- Stiff back for the rubber seal on the end of a linear carriage; it holds the seal flat on a plastic cap.
- Datum: x from the rail's middle, z from the carriage's underside.
- Cap's outer face: about 41.8 mm wide, from z 0.1 to 21.1.
- Rail passing through: 20 mm head, top at z 9.5, waist 15.3 mm. The rubber lip beside it needs free room to bend, 0.6 mm from the rail at its root.
- Two M2 screws at x ±18.8, z 6.5 clamp it, with 4 mm heads.
- An M6 plug at z 16 clamps it too, with an 8 mm head.
- Rubber is vulcanised to the outer side.
- Load: screw clamping, and a lip drag of a few newtons. Greasy, dusty, −10 to 70 °C.
- 200,000 a year.

The loads are small, so thin sheet is enough: DC01 steel, 0.5 mm thick. At 200,000 a year it is pierced and blanked in a two-station die, then tumbled and blackened.

The outline is 41.6 x 21 mm, just inside the cap's face, except at the two top corners, which stand out by about 0.2 mm. The rail opening stands 1.1 mm off the rail all round. That leaves 0.5 mm of unbacked rubber behind the lip's root, and keeps steel off the rail. The opening follows the rail's head and waist but not its grooves, which makes a simpler punch.

Screw holes are 2.2 mm and the plug's hole 6.5 mm, so both heads still bear on steel. The narrowest web, beside the screw holes, is 20.8 − 18.8 − 1.1 = 0.9 mm, nearly twice the sheet's thickness. The outer corners are rounded.

CAD program (CadQuery, mm):

```python
"""Seal plate. Steel back of the end seal.

Drawn lying flat: y is the brief's z, and the face toward the cap lies on z = 0.
"""

import cadquery as cq

RAIL_W = 20
RAIL_H = 15.5
GROUND_GAP = 6
RAIL_TOP = RAIL_H - GROUND_GAP
WAIST_W = 15.3
SHOULDER_H = 1.8
ROW_MID = 6.5
SCREW_X = 18.8
SCREW_HOLE = 2.2
CAP_H = 21.2
FOOT_R = 1.4
PORT_Z = 16
SEAL_W = 41.6
SEAL_H = 21
SEAL_R = 0.8
PLATE_T = 0.5
PLATE_GAP = 1.1
PLUG_HOLE = 6.5
SIDES = (1, -1)
SCREWS = [(side * SCREW_X, ROW_MID) for side in SIDES]


def both_sides(half):
    """A symmetric outline from the corners of its right half."""
    return [*half, *[(-x, y) for x, y in reversed(half)]]


def rail_section(grow):
    """The rail's head and waist, grown all round."""
    x, waist, low, high = RAIL_W / 2, WAIST_W / 2, ROW_MID - SHOULDER_H / 2, ROW_MID + SHOULDER_H / 2
    corners = [(waist, -GROUND_GAP), (waist, low - (x - waist)), (x, low), (x, high), (x - (RAIL_TOP - high), RAIL_TOP)]
    return cq.Workplane("XY").polyline(both_sides(corners)).close().offset2D(grow, "arc")


# An opening for the rail leaves two round feet
plate = (
    cq.Workplane("XY")
    .pushPoints([(0, CAP_H / 2)])
    .rect(SEAL_W, SEAL_H)
    .extrude(PLATE_T)
    .cut(rail_section(PLATE_GAP).extrude(PLATE_T))
)
plate = plate.edges("|Z").edges(">Y").fillet(SEAL_R)
plate = plate.edges("|Z").edges("<Y").fillet(FOOT_R)

screw_holes = cq.Workplane("XY").pushPoints(SCREWS).circle(SCREW_HOLE / 2).extrude(PLATE_T)
plug_hole = cq.Workplane("XY").moveTo(0, PORT_Z).circle(PLUG_HOLE / 2).extrude(PLATE_T)

result = plate.cut(screw_holes).cut(plug_hole)
```
